Fixed male contact of a shrouded DC socket; 48,000 a year. Distances in mm, measured inward from the socket's mouth.

- Carries 28 A at up to 138 V.
- Stands in a plastic cell whose floor runs from 32 to 34.5, and is pressed through a slot of 8.32 x 1.12 in that floor. The mating force pushes it inward, and unplugging pulls it out.
- The plug's sprung leaves are made for a blade 1.2 thick. They press at 22.6 in one use, or 20.7 with all play taken up, and at 24.8 in another. They need at least 4 of wipe.
- The plug's entry slot is 8.8 x 1.8.
- A test finger gets about 14 in, so nothing live may stand nearer the mouth than 16.
- A 6 mm² copper wire joins it behind the floor, where 12 of length is free.
- Mated a few times in its life, but must stay low in resistance for ten years indoors.

The tip has to stay out of a finger's reach and still give wipe. At 17 mm from the mouth it clears the 16 mm limit and leaves 5.6 mm of wipe in the shorter case, but only 3.7 mm with the play taken up, short of the 4 mm needed. The tip must move out to 16.4 mm, which is `POWER_TIP = 12.4` in the program: that gives 20.7 − 16.4 = 4.3 mm of wipe and still clears the limit by 0.4 mm.

I use copper, 8.4 mm wide and 1.2 mm thick, which passes the plug's slot with 0.2 mm a side. That is 10.1 mm², or 2.8 A/mm². The weakest section is at the wire's eye, where (8.4 − 3.4) x 1.2 = 6 mm² still carries only 4.7 A/mm².

A shoulder 10.8 mm wide rests on the cell's floor and takes the push of mating. Behind the floor the edges are staked outward by 0.5 mm a side, which holds the blade against unplugging without a screw or clip.

The wire is soldered into the 3.4 mm eye, 8.5 mm of tail being enough. Corners are chamfered 1.2 mm to lead into the plug.

A compound die cuts the flat outline in one stroke. Tumbling removes burrs that would scrape the leaves, and 4 µm of tin keeps the surface solderable and its resistance low.

The part in FreeCAD (millimetres):

```python
"""Power blade. +y runs inward, and y = 0 lies 4 mm in from the socket's mouth."""

import FreeCAD as App
import Part
from FreeCAD import Vector

BOTH = (1, -1)
BLADE_W = 8.4
BLADE_T = 1.2
JACK_FLOOR = 28
JACK_END = 30.5
BLADE_EYE = 35
TAIL_END = 39
POWER_TIP = 13
tip = POWER_TIP
staked = True  # as fitted in the socket; False gives the blank that the die cuts

piece = Part.makeBox(BLADE_W, TAIL_END - tip, BLADE_T, Vector(-BLADE_W / 2, tip, -BLADE_T / 2))
corners = [e for e in piece.Edges if abs(e.tangentAt(e.FirstParameter).z) > 0.9]
piece = piece.makeChamfer(1.2, corners)
piece = piece.fuse(
    Part.makeBox(
        BLADE_W + 2.4, 1.8, BLADE_T, Vector(-(BLADE_W + 2.4) / 2, JACK_FLOOR - 1.8, -BLADE_T / 2)
    )
)
piece = piece.cut(Part.makeCylinder(1.7, 2 * BLADE_T, Vector(0, BLADE_EYE, -BLADE_T)))
if staked:
    piece = piece.fuse(
        Part.makeBox(BLADE_W + 1, 1, BLADE_T, Vector(-(BLADE_W + 1) / 2, JACK_END, -BLADE_T / 2))
    )
    for s in BOTH:
        piece = piece.cut(
            Part.makeBox(1, 1, 2 * BLADE_T, Vector(s * BLADE_W / 2 - 0.5, JACK_END + 1, -BLADE_T))
        )

result = piece.removeSplitter()
Part.show(result)
```
